We need a lip along the front of a saw's welded base, to send splashed coolant back inside. 300 a year.

Datum: the outer top edge of the front wall, which is 6 mm plate. The lip is joined to the wall along this edge. It runs from the inner face of the left wall to the side of the control cabinet, 1369 mm to the right. It must not touch the cabinet, which is screwed on later. The left wall gets an ear that will be cut to follow your lip.

The front edge of the outfeed table hangs 20 mm in front of the datum and at least 80 above it, and drips. The rim of the other walls is 38 mm above the datum; the lip should reach at least as high. The operator's hands rest on it. There is no other load.

The lip has to stand in front of a dripping table edge and drain backward, so a flat strip set at a slant is enough. It rises 45 mm over a reach of 90, a slope of 27°. That puts its edge 70 mm beyond the table and above the 38 mm rim.

The strip is 3 mm S235, laser-cut about 101 mm wide. It carries only hands, so it can be half as thick as the wall, and it takes the same weld and paint. Without a fold, it needs no press brake.

It is 1368 mm long: it butts against the left wall and stops 1 mm short of the cabinet. The free edge is broken by 0.4 mm, because hands rest there.

The part in CadQuery (millimetres):

```python
"""Splash lip. The datum, the front wall's outer top edge, lies at y = 310 and z = 450; x runs from the left wall's inner face, at -884, toward the cabinet."""

import math
import cadquery as cq

EDGE_BREAK = 0.4  # chamfer on the cut edges of plate and sheet that a hand meets
BASE_X = 890
FRONT = 310
WALL = 6
INNER_X = BASE_X - WALL
DECK = 450
LIP = (400, 495)  # y and z of the splash lip's edge
CAB_X = (485, 1075)

rise = (LIP[0] - FRONT, LIP[1] - DECK)
section = cq.Plane(origin=(-INNER_X, FRONT, DECK), xDir=(0, *rise), normal=(1, 0, 0))

result = (
    cq.Workplane(section)
    .rect(math.hypot(*rise), 3, centered=False)
    .extrude(CAB_X[0] - 1 + INNER_X)
    .faces(">Y")
    .edges("|X")
    .chamfer(EDGE_BREAK)
)
```
